Design the right front landing leg of a 25 kg survey drone, which also stands on a left leg and a tail foot. The leg is held up against a flat seat 162 mm above the ground that reaches 48 mm out from the aircraft's centreline; the left leg takes the other side of that line. Two M5 screws go up into the seat: one is 13 mm outboard and 9 mm ahead of the seat's middle, the other 37 mm outboard and 9 mm behind it. The foot should touch down about 200 mm outboard and 55 mm ahead of the seat's middle. A 3 g landing pushes it up with 290 N, and the leg must spring back. It meets wet grass and grit. We build 150 aircraft a year.

The leg is a cantilever from the seat's outer edge, with 152 mm to the foot. That gives 290 N × 152 mm = 44 N m. A strip 44 mm wide and 4 mm thick has 117 mm³ of section there, so it sees 376 MPa in bending; the foot's place further forward adds about 75 MPa of twist. 7075-T6 yields at about 500 MPa and springs back; a 3 mm strip would see 668 MPa and stay bent.

The bending moment falls toward the ground, so the width tapers from 44 to 26 mm. The strip also sweeps forward by 57 mm, which brings the foot to its place.

A laser cuts the blank with its two 5.5 mm holes. It is then rolled through 62° at the knee and back through 62° at the ankle, which leaves the foot flat on the ground. The inside radii are 65 and 34 mm, because this temper cracks in tight bends. Paint keeps off the wet.

CAD program (CadQuery, mm):

```python
"""Right leg.

x runs aft from the drone's nose, and the seat's middle is at x = 450; y runs outboard from the centreline, z up from the ground.
"""

import math
import cadquery as cq

LEG_BOLTS = [(441, 13), (459, 37)]
LEG_T, LEG_Z, LEG_ROOT, LEG_BEND, LEG_RADII, LEG_FOOT = 4, 162, (2, 48), 62, (65, 34), 12
LEG = [(0, 450, 44), (46, 450, 44), (120, 437, 40), (235, 402, 29), (275, 393, 26), (300, 393, 26)]


def sin(degrees):
    return math.sin(math.radians(degrees))


def cos(degrees):
    return math.cos(math.radians(degrees))


def between(a, b, count):
    return [a + (b - a) * k / (count - 1) for k in range(count)]


def along(rows, at):
    """The row at any place, on a smooth curve through the given rows."""
    def slope(j, i):
        spans = [(rows[m + 1][0] - rows[m][0], rows[m + 1][i] - rows[m][i]) for m in (j - 1, j) if 0 <= m < len(rows) - 1]
        (g, p), (h, q) = spans[0], spans[-1]
        return 0 if p == 0 or q == 0 else (p / g * h + q / h * g) / (g + h)

    k = max(0, min(len(rows) - 2, sum(row[0] <= at for row in rows) - 1))
    step = rows[k + 1][0] - rows[k][0]
    t = (at - rows[k][0]) / step
    return [(1 + 2 * t) * (1 - t) ** 2 * rows[k][i] + t * (1 - t) ** 2 * step * slope(k, i) + t * t * (3 - 2 * t) * rows[k + 1][i] + t * t * (t - 1) * step * slope(k + 1, i)
            for i in range(1, len(rows[0]))]


def leg_runs():
    """Lengths along the middle of the leg: root, knee, shank, ankle, foot."""
    knee, ankle = (r + LEG_T / 2 for r in LEG_RADII)
    shank = (LEG_Z - LEG_T - (knee + ankle) * (1 - cos(LEG_BEND))) / sin(LEG_BEND)
    return LEG_ROOT[1] - LEG_ROOT[0], knee * math.radians(LEG_BEND), shank, ankle * math.radians(LEG_BEND), LEG_FOOT


start, angle, gone = cq.Vector(0, LEG_ROOT[0], LEG_Z - LEG_T / 2), 0, 0
leg = cq.Workplane("XY")
for length, turn in zip(leg_runs(), (0, LEG_BEND, 0, -LEG_BEND, 0)):
    sections = []
    for t in between(0, 1, 9):
        chord = 2 * length / math.radians(turn) * sin(turn * t / 2) if turn else length * t
        middle = start + cq.Vector(0, cos(angle + turn * t / 2), -sin(angle + turn * t / 2)) * chord
        a = angle + turn * t
        x, width = along(LEG, gone + length * t)
        plane = cq.Plane(middle + cq.Vector(x, 0, 0), (1, 0, 0), (0, cos(a), -sin(a)))
        sections.append(cq.Workplane(plane).rect(width, LEG_T).val())
    leg = leg.union(cq.Workplane(obj=cq.Solid.makeLoft(sections)))
    start, angle, gone = middle, a, gone + length

bolt_holes = (
    cq.Workplane("XY", origin=(0, 0, LEG_Z - LEG_T - 1))
    .pushPoints(LEG_BOLTS)
    .circle(5.5 / 2)
    .extrude(LEG_T + 2)
)

result = leg.cut(bolt_holes)
```
